Two rods keep a robot's wrist level. At the elbow one hands over to the other through a rocking piece, which is yours. Datum is the elbow's axis and the piece's own middle plane; "in" is towards the arm.

It turns on a 40 mm stub with two taper roller bearings 40 × 68 × 19, whose outer faces lie 34 mm in and 12 mm out, each behind a seal 68 mm across and 8 wide. The arm begins 46 mm in.

One rod's pin sits 210 mm forward and 220 up, on the inner side; the other's 220 back and 140 up, on the outer side. Pins are 40 mm, need 36 mm of depth and are clamped with 87 kN between a 68 mm flange and, behind the lug, a 52 mm plate, both chamfered by 0.8. Round each flange lies a guide washer 86 mm across, which the lug's face must back. The rods run 47 mm off the middle plane. Each pulls up to 6 kN at rest; allow 15 for an emergency stop. 300 a year.

Three bosses at odd places, joined by a light web, suit a sand casting at 300 a year. Ductile iron gives way in a crash where grey iron cracks.

- The web is 28 mm thick, with a window that leaves three sides. It is drafted both ways from the middle, so the mould parts there.
- The hub is 120 mm across, from 43 in to 21 out, which clears the arm by 3 mm. It is cored, then bored from both faces for bearings and seals, with 8 mm of metal between the bearings as their shoulder.
- The lugs are 36 thick and 84 across at their chamfered faces, to back the guide washers. Under the pin's flange they see about 41 MPa. Under the smaller plate it is 87,000 / (π/4 × (50.4² − 41.6²)) = 137 MPa, where ductile iron yields at 250 or more. Round the bore 22.6 mm is left: 15,000 / (2 × 22.6 × 36) = 9 MPa.

With the rods on opposite sides, neither crosses the other. Three 6.8 mm holes bolt the casting to the milling table.

The part in build123d (millimetres):

```python
"""Triangle. The elbow's axis is y = z = 0; y runs back and z up. The piece's middle plane lies at x = -222, and +x is in."""

from collections import defaultdict, namedtuple
from functools import cache
from math import acos, atan2, cos, hypot, radians, sin, tan
from build123d import *

FRONT_WING = (-210, 220)  # from the elbow's axis to the forward pin: back, up
REAR_WING = (220, 140)  # the same to the rear pin
DRAFT = 1.2
STOCK = 3
LEAD_IN = 0.8
EDGE_BREAK = 0.5
WIDE_PRESS = 0.08
PITCH = {3: 0.5, 4: 0.7, 5: 0.8, 6: 1, 8: 1.25, 10: 1.5, 12: 1.75, 14: 2, 16: 2, 20: 2.5}
TAP_DRILL = {3: 2.5, 4: 3.3, 5: 4.2, 6: 5, 8: 6.8, 10: 8.5, 12: 10.2, 14: 12, 16: 14, 20: 17.5}
CLAMP_HOLE = 6.8  # castings are bolted to the machine's table through these
Ring = namedtuple("Ring", "bore d width")
PIVOT_BEARING = Ring(40, 68, 19)
ROD_BEARING = Ring(40, 80, 28)
SEAL_52 = Ring(52, 68, 8)
LUG = 36
LUG_R = 45
GUIDE_WASHER = Ring(68.3, 86, 6.85)
TRIANGLE_FACE = -204
TRIANGLE_MID, TRIANGLE_HUB, TRIANGLE_HUB_R = TRIANGLE_FACE - LUG / 2, (-179, -243), 60


def across(x, y=0, z=0, way=1):
    """A plane that looks along the elbow's axis."""
    return Plane((x, y, z), x_dir=(0, 1, 0), z_dir=(way, 0, 0))


def outline(*corners):
    """A polygon whose corners (u, v, radius) are rounded."""
    with BuildSketch() as sketch:
        Polygon(*[c[:2] for c in corners], align=None)
        for u, v, r in (c for c in corners if len(c) == 3):
            fillet(sketch.vertices().sort_by_distance((u, v, 0))[0], r)
    return sketch.face()


def belt(*discs):
    """The outline that runs anticlockwise round discs (u, v, radius); a negative radius is a hollow."""
    runs = []
    for (u, v, r), (p, q, s) in zip(discs, discs[1:] + discs[:1]):
        way = atan2(q - v, p - u) - acos((r - s) / hypot(p - u, q - v))
        runs.append((Vector(u + r * cos(way), v + r * sin(way)), Vector(p + s * cos(way), q + s * sin(way))))
    with BuildSketch() as sketch:
        with BuildLine():
            for (a, b), (c, _) in zip(runs, runs[1:] + runs[:1]):
                Line(a, b)
                TangentArc(b, c, tangent=b - a)
        make_face()
    return sketch.face()


def drafted(face, plane, start, end, edge=0, angle=DRAFT):
    """An outline that narrows from start to end as a pattern does, its far rim rounded."""
    pull = plane.z_dir * (1 if end > start else -1)
    with BuildPart() as part:
        extrude(plane.offset(start) * face, abs(end - start), dir=pull)
        draft(part.faces().sort_by(Axis(plane.origin, pull))[1:-1], Plane(plane.offset(start).origin, z_dir=pull), angle)
        if edge:
            fillet(part.faces().sort_by(Axis(plane.origin, pull))[-1].edges(), edge)
    return part.part


def slab(face, far, near, edge=0, parting=0):
    """A side outline drafted both ways along x from the parting."""
    with BuildPart() as part:
        add(drafted(face, Plane.YZ, parting, far, edge))
        add(drafted(face, Plane.YZ, parting, near, edge))
    return part.part


def disc(d, u=0, v=0):
    return Face(Wire.make_circle(d / 2, Plane((u, v, 0))))


Cut = namedtuple("Cut", "kind plane d depth spots inner edge", defaults=(((0, 0),), 0, 0))


def drilled_depth(cut):
    return cut.depth + 3 * PITCH[cut.d] if cut.kind == "tap" else cut.depth + 2 * (cut.kind == "ream")


def machine(*cuts):
    """Takes machined features out of the part that is being built."""
    tools = defaultdict(list)
    for cut in cuts:
        r = cut.d / 2
        mouth = [*dict.fromkeys([(r, -cut.edge), (r + cut.edge, 0), (r + cut.edge, cut.inner)])] if cut.edge else [(r, cut.inner)]
        if cut.kind == "face":
            section = [(cut.inner / 2, 0), (r, 0), (r, cut.depth), (cut.inner / 2, cut.depth)]
        elif cut.kind == "bore":
            section = [(0, -cut.depth), (r, -cut.depth), (r, -LEAD_IN), (r + LEAD_IN, 0), (0, 0)]
        elif cut.kind == "bevel":
            section = [(r - cut.depth, 0), (r + 1, -cut.depth - 1), (r + 1, 0)]
        elif cut.kind == "rim":
            section = [(r - cut.depth, 0), (r + cut.depth, -2 * cut.depth), (r + cut.depth, 0)]
        elif cut.kind == "blind":
            section = [(0, -cut.depth - 0.6 * r), (r, -cut.depth), (r, cut.inner), (0, cut.inner)]
        elif cut.kind in ("tap", "ream"):
            core, floor = (TAP_DRILL[cut.d] if cut.kind == "tap" else cut.d - 0.2) / 2, -drilled_depth(cut)
            mouth = mouth if cut.kind == "tap" else [(r, -LEAD_IN), (r + LEAD_IN, 0)]
            section = [(0, floor), (core, floor), (core, -cut.depth), (r, -cut.depth), *mouth, (0, cut.inner)]
        elif cut.kind == "relief":
            section = [(0, -cut.depth), (r, -cut.depth), (r, 0), (0, 0)]
        else:
            section = [(0, -cut.depth), (r, -cut.depth), *mouth, (0, cut.inner)]
        tool = Solid.revolve(Plane.XZ * outline(*section), 360, Axis.Z)
        tools[cut.kind] += [cut.plane.location * Pos(*spot) * tool for spot in cut.spots]
    for alike in tools.values():
        add(alike, mode=Mode.SUBTRACT)


def hub_cuts(faces, y, bearing, seal, cored=0):
    """Seats for two opposed taper roller bearings, each behind its seal."""
    near, far = faces
    seats = [Cut("bore", across(x, y, 0, way), bearing.d - WIDE_PRESS, seal.width + 1 + bearing.width, inner=cored) for x, way in ((near, 1), (far, -1))]
    return seats + [Cut("relief", s.plane.offset(-s.depth), bearing.d - 10, (near - far) / 2 - s.depth + 1, inner=cored) for s in seats]


def lug_cuts(x, y, z, d, bore=ROD_BEARING.bore, way=-1):
    """A lug from x to x + LUG, faced on both sides and bored for a rod's pin from the side that looks that way."""
    return [Cut("face", across(x + LUG, y, z), d, STOCK + 1), Cut("face", across(x, y, z, -1), d, STOCK + 1),
            Cut("bore", across(x + LUG * (way > 0), y, z, way), bore, LUG + STOCK + 1)]


LUG_RIM = round(GUIDE_WASHER.d - LUG * tan(radians(DRAFT)), 1)  # across a drafted lug at its faces, before they are chamfered
TRIANGLE_CLAMPS = Cut("drill", across(TRIANGLE_MID + 14), CLAMP_HOLE, 29, ((-130, 100), (130, 55), (10, 200)), 1, EDGE_BREAK)
TRIANGLE_CUTS = [
    Cut("face", across(TRIANGLE_HUB[0]), 2 * TRIANGLE_HUB_R + 6, STOCK + 1), Cut("face", across(TRIANGLE_HUB[1], way=-1), 2 * TRIANGLE_HUB_R + 6, STOCK + 1),
    *hub_cuts(TRIANGLE_HUB, 0, PIVOT_BEARING, SEAL_52, 46),
    *lug_cuts(TRIANGLE_FACE - LUG, *FRONT_WING, GUIDE_WASHER.d + 6), *lug_cuts(TRIANGLE_FACE - LUG, *REAR_WING, GUIDE_WASHER.d + 6),
    *[Cut("rim", across(TRIANGLE_MID + way * LUG / 2, *wing, way), LUG_RIM, LEAD_IN) for wing in (FRONT_WING, REAR_WING) for way in (1, -1)],
]


@cache
def triangle_skin():
    with BuildPart() as triangle:
        add(slab(belt((0, 0, TRIANGLE_HUB_R - 8), (*REAR_WING, LUG_R), (*FRONT_WING, LUG_R), (-347, -126, -300)), TRIANGLE_MID - 14, TRIANGLE_MID + 14, 5, TRIANGLE_MID))
        window = outline((-40, 74, 20), (58, 66, 20), (180, 132, 12), (-180, 200, 12))
        for way in (-1, 1):
            add(drafted(window, Plane.YZ, TRIANGLE_MID, TRIANGLE_MID + way * 16, angle=-3), mode=Mode.SUBTRACT)
        add(slab(disc(2 * TRIANGLE_HUB_R), TRIANGLE_HUB[1] - STOCK, TRIANGLE_HUB[0] + STOCK, 6, TRIANGLE_MID))
        for wing in (FRONT_WING, REAR_WING):
            add(slab(disc(GUIDE_WASHER.d, *wing), TRIANGLE_FACE - LUG - STOCK, TRIANGLE_FACE + STOCK, 0, TRIANGLE_MID))
    return triangle.part


@cache
def triangle_rooms():
    return [slab(disc(50), TRIANGLE_HUB[1] - 30, TRIANGLE_HUB[0] + 30, 0, TRIANGLE_MID)]


with BuildPart() as triangle:
    add(triangle_skin())
    add(triangle_rooms(), mode=Mode.SUBTRACT)
    machine(*TRIANGLE_CUTS, TRIANGLE_CLAMPS)

result = triangle.part
```
